Needed: the lower half of a camera housing that hangs under a toy drone. X forward, Y left, Z up from the floor.
- The upper half meets it at Z 12.3, with an outline from X -14.2 to 11 and Y ±16, walls 1.15 mm.
- Two posts, 3.1 mm across, come down from the belly at X -1.5, Y ±7.7, and end at Z 11.0. They take 1.4 x 5 screws with 2.7 mm heads.
- A radio board 21 x 24 x 0.8 mm lies against those posts, underside at Z 10.2.
- A tilting camera drum, 16.1 mm wide, turns on 2.5 mm trunnions at X 17.8, Z 12.3, out to Y ±9.9. Each wears a 2.5 x 1 O-ring at Y ±8.75, for friction.
- Lugs behind the drum, 1.3 mm below its axis when level, must stop there.
- 5 mm stays free above the floor. Landings shake it at 280 m/s².
- 100,000 yearly, without mould slides.

Everything that matters meets at Z 12.3, the trunnion axis, so I part the housing there and leave the tray open upward. It is moulded in ABS, which is stiff enough for thin bearing walls, and it needs no slides. The floor lies at Z 6.3.

Two wells rise from the floor to Z 10.2 and carry the radio board. The screw heads sit inside them under 1 mm of plastic, so each screw clamps tray and board against a post at once. No separate fixing for the board is needed.

In front, two cheeks 1.8 mm thick hold the lower halves of the bearings: 2.7 mm for the trunnion, and a 4.1 mm seat that squeezes the O-ring's 1 mm cord by a fifth. The drum then stays where a finger leaves it. The opening in the front wall ends at Z 11.0, where the lugs land with the camera level. Four tabs stand 1 mm above the seam and line up the upper half.

The part in CadQuery (millimetres):

```python
"""Camera tray."""

import math
import cadquery as cq

WALL = 1.0
DRAFT = 1.0
SHUT_OFF = 3  # draft of the openings in which cavity and core shut on each other
CLEAR_D = 1.6
WELL_D = 3.1
CASE_REAR, CASE_FRONT, CASE_HALF, CASE_Z, CASE_SHOULDER, CASE_WALL = -14.2, 11, 16, 6.3, 5, 1.15
CASE_SCREWS = [(-1.5, 7.7), (-1.5, -7.7)]
WIFI_Z = 10.2
HEAD_X = 17.8
HEAD_Z = 12.3
HEAD_HALF = 8.0
CHEEK_Y, CHEEK_T, CHEEK_FRONT = 9.1, 1.8, 24
TRUNNION_D = 2.5
LUG_H = 2.6
CORD, SQUEEZE, RING_SEAT = 1, 0.2, 1.1  # O-rings 2.5 x 1 on the trunnions
RING_Y = CHEEK_Y - CHEEK_T / 2 + RING_SEAT / 2


def slope(angle):
    return math.tan(math.radians(angle))


def turned(*outline):
    """A solid of revolution about Z from (r, z) corners; it is closed along the axis."""
    points = [(0, outline[0][1]), *outline, (0, outline[-1][1])]
    return cq.Workplane("XZ").polyline(points).close().revolve(360, (0, 0, 0), (0, 1, 0))


def pin(d, z0, z1, draft=DRAFT):
    """A round boss or core pin, d across at its tip z1, growing toward its root z0."""
    return turned((d / 2 + abs(z1 - z0) * slope(draft), z0), (d / 2, z1))


def block(x0, x1, y0, y1, z0, z1, draft):
    """A box that has these sizes at its top z0 and narrows down toward z1."""
    return (
        cq.Workplane("YX", origin=((x0 + x1) / 2, (y0 + y1) / 2, z0))
        .rect(y1 - y0, x1 - x0)
        .extrude(z0 - z1, taper=draft)
    )


def case_body(inset=0.0):
    """The camera housing below its seam, which lies at z = HEAD_Z; with an inset, the room in it."""
    past = 0.3 if inset else 0
    return (
        block(CASE_REAR + inset, CASE_FRONT - inset, -CASE_HALF + inset, CASE_HALF - inset, HEAD_Z + past, CASE_Z + inset, DRAFT)
        .edges("|X and <Z")
        .fillet(CASE_SHOULDER - inset)
        .faces("<X or >X")
        .edges("not >Z")
        .fillet(1.6 - inset)
    )


def lug_window():
    """The opening in the housing's front wall: the head's lugs stop against its edges."""
    return block(CASE_FRONT - 2.5, CASE_FRONT + 0.4, -HEAD_HALF - 0.2, HEAD_HALF + 0.2, HEAD_Z + 0.2, HEAD_Z - LUG_H / 2, SHUT_OFF)


def eyes():
    """The bearings for the head's trunnions. Each squeezes an O-ring, so that the head stays as it is set."""
    axis = cq.Workplane("XZ", origin=(HEAD_X, 0, HEAD_Z))
    bore = axis.circle(TRUNNION_D / 2 + 0.1).extrude(CHEEK_Y + CHEEK_T / 2 + 0.5, both=True)
    seats = axis.circle(TRUNNION_D / 2 + CORD * (1 - SQUEEZE)).extrude(RING_Y + RING_SEAT / 2, both=True)
    return bore.union(seats)


def case_half():
    """The lower half of the camera housing: the shell, the cheeks for the head and the openings on the seam."""
    half = case_body()
    for y in (CHEEK_Y, -CHEEK_Y):
        cheek = (
            block(CASE_FRONT - 3, CHEEK_FRONT, y - CHEEK_T / 2, y + CHEEK_T / 2, HEAD_Z, CASE_Z, DRAFT)
            .edges("|Y and <Z")
            .edges(">X")
            .fillet(5)
        )
        half = half.union(cheek)
    return half.cut(case_body(CASE_WALL)).cut(lug_window()).cut(eyes())


def make_camera_tray():
    floor = CASE_Z + WALL / 2
    tray = case_half()
    well = pin(WELL_D + 2 * WALL, floor, WIFI_Z)
    bore = turned((WELL_D / 2 + 0.05, CASE_Z - 1), (WELL_D / 2, WIFI_Z - WALL), (CLEAR_D / 2, WIFI_Z - WALL), (CLEAR_D / 2, WIFI_Z + 1))
    for x, y in CASE_SCREWS:  # the screws clamp the WiFi module on these wells
        tray = tray.union(well.translate((x, y, 0))).cut(bore.translate((x, y, 0)))
    for x in (CASE_REAR + 3.4, CASE_FRONT - 3.6):  # tabs that line up the cover
        for side in (1, -1):
            tray = tray.union(tab(x, side))
    return tray


def tab(x, side):
    outline = [
        (CASE_HALF - 3.5, CASE_Z + 0.8),
        (CASE_HALF - 1.6, CASE_Z + 2.1),
        (CASE_HALF - 0.6, HEAD_Z - 2),
        (CASE_HALF - 0.6, HEAD_Z),
        (CASE_HALF - CASE_WALL - 0.1, HEAD_Z),
        (CASE_HALF - CASE_WALL - 0.4, HEAD_Z + 1),
        (CASE_HALF - 3.3, HEAD_Z + 1),
    ]
    return (
        cq.Workplane("YZ", origin=(x - CASE_WALL / 2, 0, 0))
        .polyline([(side * y, z) for y, z in outline])
        .close()
        .extrude(CASE_WALL)
    )


result = make_camera_tray()
```
